- Carries a drone's rotor in two bearings and centres its propeller hub.
- Datum: z = 0 at the underside of the lower bearing.
- Bearings with 12 mm bores lie at z = 0 to 6 and 21 to 27, with a spacer between them.
- The rotor's cap rests on the upper inner ring; its bore is 13 mm, from z = 27 to 36. It must stay fixed to the shaft.
- The propeller hub is screwed to the cap's top and has a 16 mm centring hole, 4 mm deep.
- Below, a 15 x 2 mm washer and an M5 x 10 screw must clamp both inner rings and the spacer.
- Thrust pulls the cap up with 150 N. Motor torque passes from cap to hub, not through the shaft.
- Spray and wash water reach it. 1,500 a year.

Thrust pulls the cap off the top, so the shaft needs a head above it. That head can also centre the hub: it is 15.96 mm across and 3 mm high, inside the hub's 4 mm depth.

From the head the diameters only get smaller: 13.04 mm for a press fit in the cap, then 11.98 mm for the bearings. All of them, and the thread, can be turned from the foot end in one setting, which keeps them concentric. Type 303 stainless cuts freely and needs no coating on its fits.

A short cone between z = 27.5 and 28.5 leads the press fit into the cap. The foot stops 0.2 mm inside the lower bearing's face, so the washer bears on the inner ring and not on the shaft. The M5 thread is 10 mm deep; the screw uses about 8 mm of it.

CAD program (build123d, mm):

```python
"""Motor shaft. The underside of the lower bearing, the brief's z = 0, lies at z = 4 here."""

from build123d import *

PITCH = {3: 0.5, 4: 0.7, 5: 0.8}
BEARING = (12, 24, 6)  # sealed deep-groove ball bearing 6901-2RS
BEARING_Z = (4, 25)
BEARING_PLAY = 0.02
SHAFT_SHORT = 0.2
CAP_TOP = 40
CAP_NOSE = BEARING_Z[1] + BEARING[2]
SHAFT_SEAT, SHAFT_HEAD, SHAFT_HEAD_H = 13, 16, 3


def turned(profile):
    """The solid that an (r, z) outline sweeps about z."""
    with BuildPart() as part:
        with BuildSketch(Plane.XZ):
            Polygon(*profile, align=None)
        revolve(axis=Axis.Z)
    return part.part


def plug(d, depth, places):
    """The room of a hole that runs down from each place."""
    return [place * Pos(0, 0, -depth) * Solid.make_cylinder(d / 2, depth) for place in places]


def tapped(size, depth, places):
    """The room of a blind thread, drilled three pitches deeper."""
    return plug(size, depth, places) + plug(size - PITCH[size], depth + 3 * PITCH[size], places)


FLIP = Rot(180, 0, 0)
POST_FOOT = BEARING_Z[0]
JOURNAL = (BEARING[0] - BEARING_PLAY) / 2
SHAFT_FOOT, SHAFT_TOP, SHAFT_TAP = POST_FOOT + SHAFT_SHORT, CAP_TOP + SHAFT_HEAD_H, 10
SHAFT_OUTSIDE = [(JOURNAL - 0.5, SHAFT_FOOT), (JOURNAL, SHAFT_FOOT + 0.5), (JOURNAL, CAP_NOSE + 0.5), (SHAFT_SEAT / 2 + 0.02, CAP_NOSE + 1.5), (SHAFT_SEAT / 2 + 0.02, CAP_TOP),
                 (SHAFT_HEAD / 2 - 0.02, CAP_TOP), (SHAFT_HEAD / 2 - 0.02, SHAFT_TOP - 0.5), (SHAFT_HEAD / 2 - 0.52, SHAFT_TOP)]

blank = turned([(0, SHAFT_FOOT), *SHAFT_OUTSIDE, (0, SHAFT_TOP)])
with BuildPart() as shaft:
    add(blank)
    add(tapped(5, SHAFT_TAP, [Pos(0, 0, SHAFT_FOOT) * FLIP]), mode=Mode.SUBTRACT)

result = shaft.part
```
